This is the bottom longitudinal member on the left of a laser cutter's welded bed; 150 are needed a year. Measured back from the first levelling foot, five M20 feet stand at 0, 1147, 2183, 3219 and 4065 mm, their axes 63 mm in from the frame's outer plane, and their spindles may rise 25 mm into the member. Posts of 200 x 100 mm stand on it at 111, 1147, 2183, 3219 and 4065 mm, flush with the outer plane and 100 mm above the foot plates, and 100 mm square cross members butt against it 200 mm in from that plane. A rear cover takes one M5 screw in the outer face at 4185 mm, at mid-height. Each post brings up to 7 kN and any one foot may be loose; there is room from 140 mm ahead of the first foot to 4370 mm behind it.

The posts and cross members call for a section 200 wide and 100 high, so a standard S235 rectangular tube does the job with a saw cut and a few jig-drilled holes. The worst case is a loose first foot: the first post's 7 kN then hang 1036 mm ahead of the second foot, which gives 7.3 kN·m. With an 8 mm wall the section modulus is about 150 cm³, so the stress stays below 60 MPa even with the foot hole taken off.

The length is 4290 mm: 65 mm ahead of the first foot, and 40 mm past the cover's screw. Five 22 mm holes go through the bottom wall only and let the M20 spindles rise inside. The 8 mm wall also holds the M5 thread directly, at ten turns, so no nut has to be reached inside a closed tube.

CAD program (FreeCAD, mm):

```python
"""Lower tube left, drawn from the middle of its front end, 65 mm ahead of the first foot; y runs back, z up, and the outer face lies at x = -100.
The constants below count from the machine's middle (x), front (y) and floor (z)."""

import FreeCAD as App
import Part
from FreeCAD import Vector

DOWN = Vector(0, 0, -1)
CLEARANCE = {3: 3.4, 4: 4.5, 5: 5.5, 6: 6.6, 8: 9, 10: 11, 20: 22}
SHEET = 2


def row(count, pitch, about=0):
    return tuple(about + (k - (count - 1) / 2) * pitch for k in range(count))


LENGTH = 4600
HALF = 1140
FRAME_X = HALF - SHEET  # outer face of the welded frame
TUBE = 100
TUBE_WALL = 8
LOWER_W = 200
LOWER_Z = 170
LOWER_BOTTOM = LOWER_Z - TUBE / 2
LOWER_Y = 160
FRAME_END = 4450
TABLE_Y, BAY, REAR_STATION = 1890, 1036, 4290
STATIONS = row(4, BAY, TABLE_Y) + (REAR_STATION,)
FOOT_X = 1075
FEET_Y = (225,) + STATIONS[1:]


def rounded_bar(w, h, r, length):
    """A bar along y, centred on the y axis, with rounded long edges."""
    bar = Part.makeBox(w, length, h, Vector(-w / 2, 0, -h / 2))
    return bar.makeFillet(r, [e for e in bar.Edges if e.BoundBox.YLength > length / 2])


def hollow_section(w, h, wall, length):
    """Rectangular tube with corners of 1.5 walls."""
    outer = rounded_bar(w, h, 1.5 * wall, length)
    return outer.cut(rounded_bar(w - 2 * wall, h - 2 * wall, 0.5 * wall, length))


def drill(place, way, d, depth, start=0):
    """A hole that begins start below the screw's head; way is the side on which the head lies."""
    return Part.makeCylinder(d / 2, depth, place - way * start, way * -1)


side = -1

here = Vector(side * (FRAME_X - LOWER_W / 2), LOWER_Y, LOWER_Z)
piece = hollow_section(LOWER_W, TUBE, TUBE_WALL, FRAME_END - LOWER_Y)
holes = [drill(Vector(side * FOOT_X, y, LOWER_BOTTOM) - here, DOWN, CLEARANCE[20], TUBE_WALL) for y in FEET_Y]
rear_screw = Vector(side * HALF, LENGTH - 190, LOWER_Z)
holes.append(drill(rear_screw - here, Vector(side, 0, 0), 5, TUBE_WALL, SHEET))

result = piece.cut(holes)
Part.show(result)
```
